Job: let a pendulum release a spring motor by one half tooth pitch at each beat, 24 beats a turn. Datum is the plane of the teeth, positive to the right.

- Shaft: a shoulder at -12.92 mm, a hexagon 2.6 mm across flats from there to -6.92, then 2.4 mm round. The left cheek's face is at -13 mm. Beyond the cheek the shaft carries the bell drum, which it turns in time with the teeth.
- Pendulum shaft: square to the wheel's axis and 21 mm above it. Its two pallets reach 4.6 mm from its centre, with faces 4.71 mm apart. Seen from the right, tooth tips stand 9.8° clockwise of the hexagon's corners and flat centres. The top of the wheel moves to the front.
- Drive: a 98-tooth gear, module 0.5, 20°, shift -0.3, at 28 mm centres, spanning 5 to 9.5 mm.

The gear pushes with 0.9 N, or 16 N if the key is forced. Light weight matters, as the part starts and stops at every beat. 50,000 a year.

I mould wheel and pinion as one piece of acetal. Drive torque then goes straight from pinion to teeth, and only what the bell drum takes passes through the shaft's fit. The part is also light enough to start quickly.

Twelve teeth at 18 mm radius have a 9.42 mm pitch, twice the pallet spacing. The tips pass 3 mm below the pendulum shaft, 1.6 mm inside the pallets' reach. Each tooth's front face is undercut about 10°, so only the tip rubs.

The pinion has 14 teeth with a +0.3 shift, which thickens their roots. At 16 N on one tip they see about 36 MPa; the escape teeth, at 3.2 N, about 5 MPa.

A long hub runs back to the shaft's shoulder, which fixes the teeth under the pendulum shaft. The hexagon hole sets their angle. It is 6.3 mm deep, 0.3 mm more than the length of the shaft's hexagon: at 6 mm its floor could meet the hexagon's end before the hub meets the shoulder. The round bore is tightest, 2.36 mm, near the teeth and opens both ways for draft.

The model, in CadQuery:

```python
"""Escape wheel. Escape wheel and pinion in one. The hub seats on the journal's shoulder, which centres the teeth under the pendulum shaft."""

from math import acos, asin, cos, degrees, pi, radians, sin, tan
import cadquery as cq

LEAN, ROD_Y = 4, -38.55
PIVOT_Z = 59
TEETH, WHEEL_R, TOOTH_H, WHEEL_T, WHEEL_AT = 12, 18, 3, 1.8, 28
TOOTH_GAP = 3
RAMP_W, RAMP_H, RAMP_LAND = 1.55, 1.2, 0.15
WHEEL_BEARINGS = (3.5, 2.5)
WHEEL_AF = 2.6
WHEEL_SEAT = 6
SEAT_ROOM = 0.3  # past the end of the shaft's hexagon, so that the hub meets the shoulder first
PINION_X = (2.4, 10.2)
FLOAT = 0.08  # on each side of the left cheek
TIGHT = 0.04  # of plastic pieces pushed on steel
HALF_PITCH = round(pi * WHEEL_R / TEETH, 2)
BEAT = 180 / TEETH
MODULE, GEAR_Z, PINION_Z, SHIFT, BACKLASH = 0.5, 98, 14, 0.3, 0.1
ARBOR_Z = 39.5
PLAY = 0.1
SHEET = 1.6
CHEEK_L = -13


def polar(r, angle):
    return r * cos(radians(angle)), r * sin(radians(angle))


def turned(corners, angle):
    c, s = polar(1, angle)
    return [(x * c - y * s, x * s + y * c) for x, y in corners]


def by_staff(along, up):
    """(y, z) of a point given along the pendulum shaft and up the rod."""
    y, z = turned([(along, up)], -LEAN)[0]
    return ROD_Y + y, PIVOT_Z + z


def lathed(profile):
    """Revolves corners (r, z) about z."""
    return cq.Workplane("XZ").polyline(profile).close().revolve(360, (0, 0, 0), (0, 1, 0))


def hexagon(af, z0, z1):
    """A six-sided prism on z."""
    return cq.Workplane("XY", origin=(0, 0, z0)).polygon(6, af / cos(pi / 6)).extrude(z1 - z0)


def gear(plane, teeth, shift, phase):
    """Sketches involute teeth, 20 degrees, with one tooth at the angle phase."""
    pitch, pressure = MODULE * teeth / 2, radians(20)
    base, root, tip = pitch * cos(pressure), pitch - MODULE * (1.25 - shift), pitch + MODULE * (1 + shift)
    thick = (pi / 2 + 2 * shift * tan(pressure) - BACKLASH / 2 / MODULE) / teeth + tan(pressure) - pressure
    flank = [(r, degrees(thick - tan(a := acos(min(base / r, 1))) + a)) for r in (root, pitch, tip)]
    rim = plane.moveTo(*polar(root, phase - flank[0][1]))
    for k in range(teeth):
        at = phase + k * 360 / teeth
        rise, fall = ([polar(r, at + way * a) for r, a in flank] for way in (-1, 1))
        rim = (
            rim.threePointArc(rise[1], rise[2])
            .lineTo(*fall[2])
            .threePointArc(fall[1], fall[0])
            .lineTo(*polar(root, at + 360 / teeth - flank[0][1]))
        )
    return rim.close()


WHEEL_Z = by_staff(WHEEL_AT, -WHEEL_R - TOOTH_GAP)[1]
MESH = degrees(asin((ARBOR_Z - WHEEL_Z) / (MODULE * (GEAR_Z + PINION_Z) / 2)))
ON_RAMP = RAMP_H * (RAMP_W - WHEEL_T / 2) / (RAMP_W - RAMP_LAND) - 0.02  # at mid swing a tooth is this far down the first pallet's ramp
TOOTH_AT = 90 - LEAN - degrees(asin((HALF_PITCH / 2 - ON_RAMP) / WHEEL_R))
JOURNAL = (CHEEK_L - SHEET - FLOAT, CHEEK_L + FLOAT)
WHEEL_HEX = (JOURNAL[1], JOURNAL[1] + WHEEL_SEAT)

root, bore = WHEEL_R - TOOTH_H, (WHEEL_BEARINGS[1] - PLAY - TIGHT) / 2
tooth = [(root - 0.3, -0.58), (WHEEL_R, 0), (WHEEL_R - 0.03, -0.8), (WHEEL_R - 1.6, -2.05), (root - 1, -4.6)]

wheel = cq.Workplane("XY").circle(root).extrude(WHEEL_T / 2, both=True)
for k in range(TEETH):
    corners = turned(tooth, TOOTH_AT + 2 * BEAT * k)
    wheel = wheel.union(cq.Workplane("XY").polyline(corners).close().extrude(WHEEL_T / 2, both=True))

pinion = gear(cq.Workplane("XY", origin=(0, 0, PINION_X[0])), PINION_Z, SHIFT, MESH).extrude(PINION_X[1] - PINION_X[0])
hub = lathed([(0, JOURNAL[1]), (2.6, JOURNAL[1]), (3, 0), (4.7, 0), (4.4, PINION_X[0]), (0, PINION_X[0])])

result = (
    wheel.union(hub)
    .union(pinion)
    .cut(hexagon(WHEEL_AF - TIGHT, WHEEL_HEX[0], WHEEL_HEX[1] + SEAT_ROOM))
    .cut(lathed([(0, WHEEL_HEX[1]), (bore + 0.08, WHEEL_HEX[1]), (bore, WHEEL_T / 2), (bore + 0.09, PINION_X[1]), (0, PINION_X[1])]))
)
```
